Please design the fixed upper shell of a drone's pod, 120 a year. It keeps rain and a 0.75 kPa airstream out, and fairs the pod into a wing that must slide 90 mm back and then lift off.

Datum: x forward from the wing's leading edge, z up from the seam with the belly. The belly's rim is 129 mm from the middle at x = −412, 138 at −140, 146 at 60 and 152 at 200. Inside the seam runs a 9 mm longeron. A firewall cap laps 12 mm into the rear end.

The wing's nose is at z = 128 and its level underside at z = 108, back to x = −420. Its upper face stands 10, 20 and 27 mm above the nose at 6, 22 and 43 mm behind it. Screw blocks at x = −383, y = ±83, and plugs at x = −198 must be reached with the wing off. A hatch begins at x = 282 on the seam, on a plane raked back 26°. A radio at x = 38 to 72 reaches z = 126.

The shell has to close on the belly, pass under the wing and lap over its nose. It carries only air and handling loads, so I vacuum-form it in 1.3 mm ABS. One tool serves all 120 a year, and no hand lay-up is needed.

The sides lean in by 1.5° so that the shell draws off its tool. Behind, the crown is 107.5 mm above the seam, half a millimetre under the wing. It rises to 159 mm at x = −40, which is high enough to lap over the wing's nose and clear the radio.

One routed opening takes the wing. It follows the wing's upper face with 0.8 mm of clearance, then runs back under the wing to x = −398, where it is 210 mm wide. The screw blocks and plugs lie inside it, and a 14 mm rim is left to tie the sides together at the rear. The front edge is routed on the hatch's raked plane.

The wing needs a gap round it to slide: 0.5 to 0.8 mm at the nose and over the rear rim's middle, but up to 5 mm along the sides behind x = −200. The hatch leaves a seam too. Bare, both would let in rain and air, and a fixed seal would be dragged 90 mm each time the wing goes on. So I close both with 38 mm vinyl tape before each flight, and the tape is renewed whenever wing or hatch has been off.

At the rear the tape runs over the wing's trailing edge and down to the firewall cap or its cowling. Along the sides it turns from the wing's underside onto the shell's shoulder, where the gap has widened to 14 mm. That leaves (38 − 14) / 2 = 12 mm stuck to each. The airstream loads it there with 0.75 kPa × 14 mm = 10.5 N/m, or 0.1 N on each centimetre of its length, and vinyl tape holds more than 1 N. Taped, the shell keeps rain and air out; untaped, it does not.

The model, in build123d:

```python
"""Deck. z = 0 lies 410 mm below the seam."""

import math
from bisect import bisect
from functools import cache
from build123d import *

POD_SKIN = 1.3
BOND, DRAFT, EDGE = 0.15, 1.5, 1.0  # glue line, draft of the formed shells, half of a trailing edge
PARTING = BOND / 2
INCIDENCE = 2.6
WING_TOP = (((1.25, 2.4), (5, 4.9), (10, 6.8), (20, 8.9), (30, 9.8), (40, 9.8), (50, 9.2), (60, 8.0)), 72, 11.5)
WING_BOTTOM = (((1.25, 1.6), (5, 2.9), (10, 3.5), (18, 3.8)), 28, INCIDENCE)  # flat and level behind the nose
WING = (WING_TOP, WING_BOTTOM)
SPLIT_Y = 680
TIP_Y = 1716
ROOT_CHORD, TIP_CHORD, WING_Z, TIP_SETBACK, TIP_RISE = 420, 294, 518, 74, 30
POD_MID, POD_END, POD_NOSE, NOSE_DEPTH, BELLY_Z = 410, -412, 972, 240, 297
POD_ROWS = ((POD_END, 129, BELLY_Z, 517.5, 9, 9), (-270, 133, BELLY_Z, 517.5, 9, 8), (-140, 138, BELLY_Z, 543, 8, 4.2), (-40, 142, BELLY_Z, 569, 7.5, 2.7), (60, 146, BELLY_Z, 564, 7, 2.45),
            (200, 152, BELLY_Z, 556, 6, 2.4), (420, 161, 270, 556, 3.4, 2.35), (600, 166, 250, 556, 2.6, 2.3), (POD_NOSE - NOSE_DEPTH, 166, 246, 550, 2.4, 2.3))
HATCH_X = 282
HATCH_RAKE = 26
WING_WELL = (-398, 105)  # rear edge and least half width of the opening under the wing


def sin(degrees):
    return math.sin(math.radians(degrees))


def cos(degrees):
    return math.cos(math.radians(degrees))


def tan(degrees):
    return math.tan(math.radians(degrees))


def steps(first, last, pitch):
    count = max(round(abs(last - first) / pitch), 1)
    return [first + (last - first) * k / count for k in range(count + 1)]


def crowded(first, last, pitch):
    """Stations that close up toward the first, which keeps a loft fair at its end."""
    way = math.copysign(1, last - first)
    return [*(first + way * run for run in (0, 5, 13, 24, 38, 56, 78)), *steps(first + way * 106, last, pitch)]


def eased(rows, x):
    """The row at x, on curves that pass through the rows and never overshoot them."""
    k = min(max(bisect([r[0] for r in rows], x) - 1, 0), len(rows) - 2)
    rates = [[(v - u) / (b[0] - a[0]) for u, v in zip(a, b)] for a, b in zip(rows, rows[1:])]
    slopes = [rates[0], *([2 * p * q / (p + q) if p * q > 0 else 0 for p, q in zip(a, b)] for a, b in zip(rates, rates[1:])), rates[-1]]
    h = rows[k + 1][0] - rows[k][0]
    t = (x - rows[k][0]) / h
    return [(1 + 2 * t) * (1 - t) ** 2 * a + t * (1 - t) ** 2 * h * p + t * t * (3 - 2 * t) * b + t * t * (t - 1) * h * q for a, b, p, q in zip(rows[k], rows[k + 1], slopes[k], slopes[k + 1])][1:]


def foil_side(side, chord, inset, thick=1.0, end=None):
    """One side of an aerofoil, x aft and y outward: its curve from the nose, and the straight run to end."""
    table, straight, angle = side
    slope = tan(angle) * thick
    height = lambda u: EDGE + (chord - u) * slope
    stations = [0, *(s / 100 for s, _ in table), straight / 100]
    points = [(0, 0), *((s * chord / 100, h * thick * chord / 100) for s, h in table), (stations[-1] * chord, height(stations[-1] * chord))]
    roots = [s ** 0.5 for s in stations]
    curve = Edge.make_spline(points, [Vector(0, points[1][1] / roots[1]), Vector(1, -slope) * 2 * roots[-1] * chord], parameters=roots, scale=False)
    runs = [0.12 * k / 18 + 0.88 * (k / 18) ** 2.2 for k in range(19)]
    points = [curve.position_at(r) + curve.tangent_at(r).cross(Vector(0, 0, 1)) * inset for r in runs]
    curve = Edge.make_spline(points, [curve.tangent_at(r) * curve.length for r in (0, 1)], parameters=runs, scale=False)
    end = end or chord
    return curve, Edge.make_line(points[-1], (end, height(end) - inset * math.hypot(1, slope)))


def wing_station(y):
    """The plane of the wing's section at y (origin at the nose, x aft, y up) and its chord."""
    out = max(y - SPLIT_Y, 0) / (TIP_Y - SPLIT_Y)
    chord = ROOT_CHORD + (TIP_CHORD - ROOT_CHORD) * out
    nose = (-TIP_SETBACK * out, y, WING_Z + TIP_RISE * out + chord * sin(INCIDENCE) + EDGE * cos(INCIDENCE))
    return Plane(nose, (-cos(INCIDENCE), 0, -sin(INCIDENCE)), (0, 1, 0)), chord


def quarter(across, high, fullness, inset):
    """A quarter of a rounded section, from its parting line to its crown, leaning in by the draft."""
    def point(angle):
        c, s = abs(cos(angle)), abs(sin(angle))
        r = (c ** fullness + s ** fullness) ** (-1 / fullness)
        return Vector((across - tan(DRAFT) * high * r * s) * r * c, high * r * s)
    ways = [(point(angle), point(min(angle + 0.1, 90)) - point(max(angle - 0.1, 0))) for angle in steps(0, 90, 7.5)]
    points = [p + Vector(-way.Y, way.X).normalized() * inset for p, way in ways]
    return [(across - inset, 0), *((p.X, p.Y) for p in points[1:-1]), (0, points[-1].Y)]


def arch(first, second, place, size=1.0, past=0.0):
    """Two quarters as one curve; its ends reach past the parting by past, or stop short of it."""
    points = [(u * size, v * size) for u, v in (*first, *((-u, v) for u, v in second[-2::-1]))]
    points[0], points[-1] = (points[0][0], -past), (points[-1][0], -past)
    return Edge.make_spline([place(u, v) for u, v in points], parameters=list(range(len(points))))


def pod_arch(x, side, inset, past=0.0, size=1.0):
    width, bottom, top, *fullness = eased(POD_ROWS, min(x, POD_ROWS[-1][0]))
    points = quarter(width, top - POD_MID if side > 0 else POD_MID - bottom, fullness[side > 0], inset)
    return arch(points, points, lambda u, v: Vector(x, u, POD_MID + side * v), size, past)


def pod_stations(x0, x1, inset):
    """Stations and their scale, closing in the round nose if x1 is None."""
    start = POD_ROWS[-1][0]
    nose = [] if x1 else [(start + (NOSE_DEPTH - inset) * sin(a), cos(a)) for a in (*steps(8, 80, 8), 85, 88.5)]
    return [*((x, 1.0) for x in (crowded(x0, start, 32) if x0 < 0 else steps(x0, x1 or start, 18))), *nose][::-1]


def half_shell(outer, inner):
    """The wall between two runs of arches, from front to rear, which close in a small flat at one end."""
    skins = [Shell.make_loft([Wire([curve]) for curve in run]).face() for run in (outer, inner)]
    if outer[0].length < outer[-1].length:
        outer, inner = outer[::-1], inner[::-1]
    lips = [Edge.make_line(outer[0] @ end, inner[0] @ end) for end in (0, 1)]
    chords = [Edge.make_line(run[-1] @ 0, run[-1] @ 1) for run in (outer, inner)]
    rim = [edge for skin in skins for edge in skin.edges() if abs((edge @ 1 - edge @ 0).X) > 1]
    outlines = ([*rim, *lips, *chords], [outer[0], inner[0], *lips], [outer[-1], chords[0]], [inner[-1], chords[1]])
    return Solid(Shell([*skins, *(Face(Wire(edges)) for edges in outlines)]))


def pod_half_width(x, z, inset):
    """How far from the middle the pod's upper skin passes through the height z."""
    width, _, top, _, fullness = eased(POD_ROWS, x)
    rise = (z - POD_MID) / (top - POD_MID - inset)
    return (width - inset - tan(DRAFT) * (z - POD_MID)) * (1 - rise ** fullness) ** (1 / fullness) if rise < 1 else 0


@cache
def wing_well():
    """The deck's opening seen from above: it laps over the wing's nose and runs back under the wing."""
    plane, chord = wing_station(0)
    upper, lower = (foil_side(side, chord, -0.8)[0] for side in WING)
    over = [plane.from_local_coords(upper.position_at(run / upper.length)) for run in range(90, 2, -1)]
    over = [(p.X, width) for p in over if (width := pod_half_width(p.X, p.Z, POD_SKIN)) > 16]
    under = [plane.from_local_coords(lower.rotate(Axis.X, 180).position_at(run / lower.length)) for run in (0, 5, 11, 20, 34, 55, 85)]
    half = [*over[::4], *((p.X, pod_half_width(p.X, p.Z, 0)) for p in under)]
    half += [(x, pod_half_width(x, WING_Z - 0.8, 0)) for x in (-120, -160, -200)]
    with BuildSketch() as well:
        with BuildLine():
            edge = Spline(*((x, -y) for x, y in half[::-1]), *half)
            FilletPolyline(edge @ 1, WING_WELL, (WING_WELL[0], -WING_WELL[1]), edge @ 0, radius=6)
        make_face()
    return well.sketch.face()


HATCH_CUT = Plane((HATCH_X, 0, POD_MID), (0, 1, 0), (cos(HATCH_RAKE), 0, sin(HATCH_RAKE)))


@cache
def pod_shell(side, skin=POD_SKIN):
    return half_shell(*([pod_arch(x, side, inset, -PARTING, size) for x, size in pod_stations(POD_END, None, inset)] for inset in (0, skin)))


with BuildPart() as deck:
    add(pod_shell(1))
    split(bisect_by=HATCH_CUT, keep=Keep.BOTTOM)
    extrude(wing_well(), 600, dir=(0, 0, 1), mode=Mode.SUBTRACT)  # the gap round the wing and the hatch's seam are taped over for flight

result = deck.part
```
